In a camera's clockwork self-timer, one part on the key's shaft takes the spring's drive, waits on a check, and then pulls the shutter release. Dimensions are from the shaft's centre, seen from the front with the timer run down; angles run anticlockwise from the right.

- Shaft: 3.95 mm with two flats 3.0 mm apart; it winds the part 90 degrees clockwise.
- Spring: 0.8 mm wire, hooked in at 7.3 mm and 75 degrees; 30 N·mm run down, 79 N·mm wound.
- Check: its nose, at 6.65 mm and 258 degrees, holds the wound part. Its pivot is at (4.9, -10.2).
- Release hook: a ledge level with the shaft, ending 5.6 mm to the left, to be carried 2.8 mm down after the first third of the run.
- The hook's upper nose, 1.7 to 3.2 mm left and 6.4 mm up, must be stopped after 1 to 2 mm while the timer is wound.

Yearly quantity: 17,000.

Four jobs at four angles fit on one flat plate, stamped from 0.8 mm steel DC01. Its edges slide under load, so it is case-hardened, then blackened. A 4 mm hole with flats 3.04 mm apart takes the torque from the shaft.

An arm at 75 degrees carries a 1.3 mm hole for the spring's end. The tooth for the check reaches 7.2 mm, so it laps the nose by 0.55 mm. At full wind it stands 4 degrees short of the nose, which lets the check drop in. It then pushes with about 12 N (79/6.65). Its face leans so that this push runs almost through the check's pivot and can't throw it out.

The finger is 6.5 mm long, 0.9 mm past the end of the hook's ledge. At 235 degrees it meets the ledge with 55 degrees still to run.

Beside it, a rim of 5.3 mm radius lies under the hook's upper nose when wound and stops it after 1.4 mm.

The part in FreeCAD (millimetres):

```python
"""Timer finger. The spring drives its arm, and its finger pulls the timer hook down.

When it is wound, the check holds its tooth, and its rim stops hook and button short of the shot."""

from math import acos, atan2, cos, degrees, radians, sin

import FreeCAD as App
import Part
from FreeCAD import Vector

ORIGIN = Vector(0, 0, 0)


def polar(r, angle, at=ORIGIN):
    return at + Vector(r * cos(radians(angle)), r * sin(radians(angle)), 0)


def heading(a, b):
    return degrees(atan2(b.y - a.y, b.x - a.x))


def local(at, angle, points):
    return [polar(v, angle + 90, polar(u, angle, at)) for u, v in points]


TIMER_SWING = 90
TIMER_ARM, FINGER_AT, FINGER_R = 75, 235, 6.5
CHECK_NOSE = (6.65, 258)
SPRING_START = polar(7.3, TIMER_ARM)
THICKNESS = 0.8


def disc(at, d):
    return Part.makeCylinder(d / 2, THICKNESS, at)


def outline(points):
    wire = Part.makePolygon([*points, points[0]])
    return Part.Face(wire).extrude(Vector(0, 0, THICKNESS))


def arm(a, d_a, b, d_b):
    """Two round ends and the web between them."""
    way, lean = heading(a, b), degrees(acos((d_a - d_b) / 2 / a.distanceToPoint(b)))
    a1, a2 = polar(d_a / 2, way - lean, a), polar(d_a / 2, way + lean, a)
    b1, b2 = polar(d_b / 2, way - lean, b), polar(d_b / 2, way + lean, b)
    wire = Part.Wire([
        Part.LineSegment(a1, b1).toShape(),
        Part.Arc(b1, polar(d_b / 2, way, b), b2).toShape(),
        Part.LineSegment(b2, a2).toShape(),
        Part.Arc(a2, polar(d_a / 2, way + 180, a), a1).toShape(),
    ])
    return Part.Face(wire).extrude(Vector(0, 0, THICKNESS))


def keyed_hole(at, d, flat, room=0.04):
    """A hole that fits a shaft with two flats."""
    width = 2 * flat + room
    flats = Part.makeBox(width, 2 * d, THICKNESS, at - Vector(width / 2, d, 0))
    return disc(at, d).common(flats)


HUB_FLAT = 1.5

tooth = CHECK_NOSE[1] + TIMER_SWING - 4
rim = disc(ORIGIN, 10.6).common(
    outline([ORIGIN, *(polar(9, FINGER_AT - a) for a in (64, 32, 0))])
)
finger = rim.multiFuse([
    disc(ORIGIN, 6.6),
    arm(ORIGIN, 4, SPRING_START, 2.9),
    outline(local(ORIGIN, FINGER_AT, [(0, 0), (0, -2.5), (FINGER_R - 0.2, -1.2), (FINGER_R, 0)])),
    outline([ORIGIN, polar(3, tooth - 50), polar(7.2, tooth - 10), polar(7.2, tooth - 1.3), polar(3, tooth + 20)]),
])
finger = finger.cut(keyed_hole(ORIGIN, 4, HUB_FLAT))
finger = finger.cut(disc(SPRING_START, 1.3))

result = finger.removeSplitter()
Part.show(result)
```
